Between a winch's motor and its worm sits an intermediate shaft, and this is your part. One gear drives it, and it drives a second gear on a parallel shaft 60 mm away.

Along the shaft, from the inner end of the inner bearing:

- Needle bearing, 20 x 26 x 12, no inner ring: 0 to 12
- Thrust washer, bore 20.2: 12.1 to 13.6
- Driving gear, bore 20, with a keyway for a 6 x 6 x 16 key: 13.7 to 31.7; it must not shift
- Driven gear, 59 teeth, module 1.5, 20 degrees: 34.2 to 52.2. It is to turn 59/21 times slower than your shaft.
- Thrust washer, bore 20.2: 52.2 to 53.8
- Second needle bearing, same size: 54.7 to 66.7

The pockets end at −1 and 67.7. Your shaft carries 19 N m at full pull and runs in light oil. We build 1,000 winches a year with one such shaft each.

The ratio and the 60 mm centres fix a pinion of 21 teeth. Its root is 27.75 mm across. As a separate piece on a 20 mm shaft, a 6 mm key would leave 0.7 mm of rim at the keyway's corners, so I cut the teeth on the shaft itself.

The needles run directly on the journals and the teeth carry 19 N m / 15.75 mm = 1.2 kN. Both want a hard skin, so the material is 16MnCr5, case hardened 0.6 mm deep, with journals ground to 19.99 mm.

The driving gear's seat is 20.03 mm for a press fit, and the key carries the torque. The gear is pushed home against the pinion's end face at 31.7. The pinion runs from there to 52.2, so 2.5 mm of tooth stays free between the two gears.

The shaft is 66 mm long with 1 mm leads at its ends, and stays inside both pockets.

The model, in FreeCAD:

```python
"""Idler shaft. The pinion is cut on its shaft, as a keyway would leave it too thin a rim.
Z runs the same way as the brief's places, whose 0 lies at Z = 105.3."""

from math import acos, cos, degrees, pi, radians, sin, tan
import FreeCAD as App
import Part
from FreeCAD import Vector


def polar(r, angle):
    return Vector(r * cos(radians(angle)), r * sin(radians(angle)), 0)


GEAR_KEY = (6, 6, 16, 3.5)
WORM_NECK_D = 27
JOURNAL_D = 20
JOURNAL_PLAY = 0.01
GEAR_GRIP = 0.03
SPUR_MODULE = 1.5
PINION_TEETH = 21
SPUR_BACKLASH = 0.1
GEAR_FACE = 18
INNER_GEAR_Z, OUTER_GEAR_Z, IDLER_START, SHAFT_TIP = 119, 139.5, 105.5, 171.5  # with both washers on, the shaft has just over 1 of end play between the bearings


def half_section(*points):
    """A half section for revolving about Z, from (diameter, z) points."""
    corners = [Vector(d / 2, 0, z) for d, z in points]
    return Part.Face(Part.makePolygon(corners + corners[:1]))


def gear_outline(module, teeth, backlash):
    """20 degree involute teeth, one of them on +X."""
    pitch = module * teeth / 2
    base, root, tip = pitch * cos(radians(20)), pitch - 1.25 * module, pitch + module
    involute = lambda r: tan(acos(base / r)) - acos(base / r)
    half = lambda r: degrees(pi / 2 / teeth - backlash / 2 / pitch + involute(pitch) - involute(r))
    low = max(base, root + 0.35 * module)
    flank = [(r, half(r)) for r in (low, (low + pitch) / 2, pitch, (pitch + tip) / 2, tip)]
    edges = []
    for k in range(teeth):
        mid, gap = 360 * k / teeth, 180 / teeth
        rising = [polar(r, mid - a) for r, a in flank]
        falling = [polar(r, mid + a) for r, a in reversed(flank)]
        rising_curve, falling_curve = Part.BSplineCurve(), Part.BSplineCurve()
        rising_curve.interpolate(rising)
        falling_curve.interpolate(falling)
        edges += [
            rising_curve.toShape(),
            Part.LineSegment(rising[-1], falling[0]).toShape(),
            falling_curve.toShape(),
            Part.Arc(falling[-1], polar(root, mid + gap), polar(low, mid + 2 * gap - half(low))).toShape(),
        ]
    return Part.Face(Part.Wire(edges))


def key_seats(key, shaft_d, z, count=1):
    """Where keys lie on a shaft, the first toward +X."""
    seat = App.Placement(Vector(shaft_d / 2 - key[3], 0, z), App.Rotation(Vector(0, 1, 0), 90))
    return [App.Placement(Vector(), App.Rotation(Vector(0, 0, 1), 360 * k / count)) * seat for k in range(count)]


def make_key(key):
    r, x = key[0] / 2, (key[2] - key[0]) / 2
    outline = Part.Wire([
        Part.LineSegment(Vector(-x, -r, 0), Vector(x, -r, 0)).toShape(),
        Part.Arc(Vector(x, -r, 0), Vector(x + r, 0, 0), Vector(x, r, 0)).toShape(),
        Part.LineSegment(Vector(x, r, 0), Vector(-x, r, 0)).toShape(),
        Part.Arc(Vector(-x, r, 0), Vector(-x - r, 0, 0), Vector(-x, -r, 0)).toShape(),
    ])
    return Part.Face(outline).extrude(Vector(0, 0, key[1]))


def idler_profile(teeth_d):
    seat, slim, teeth, end = JOURNAL_D + GEAR_GRIP, JOURNAL_D - JOURNAL_PLAY, INNER_GEAR_Z + GEAR_FACE, OUTER_GEAR_Z + GEAR_FACE
    return [(slim - 2, IDLER_START), (slim, IDLER_START + 1), (slim, INNER_GEAR_Z), (seat, INNER_GEAR_Z + 1), (seat, teeth), (teeth_d, teeth),
            (teeth_d, end), (slim, end), (slim, SHAFT_TIP - 1), (slim - 2, SHAFT_TIP)]


section = half_section((0, IDLER_START), *idler_profile(WORM_NECK_D), (0, SHAFT_TIP))
idler = section.revolve(Vector(0, 0, 0), Vector(0, 0, 1), 360)
pinion = gear_outline(SPUR_MODULE, PINION_TEETH, SPUR_BACKLASH).extrude(Vector(0, 0, OUTER_GEAR_Z - INNER_GEAR_Z))
pinion.translate(Vector(0, 0, INNER_GEAR_Z + GEAR_FACE))
idler = idler.fuse(pinion).removeSplitter()
for seat in key_seats(GEAR_KEY, JOURNAL_D, INNER_GEAR_Z + GEAR_FACE / 2):
    key = make_key(GEAR_KEY)
    key.Placement = seat
    idler = idler.cut(key)

result = idler
Part.show(result)
```
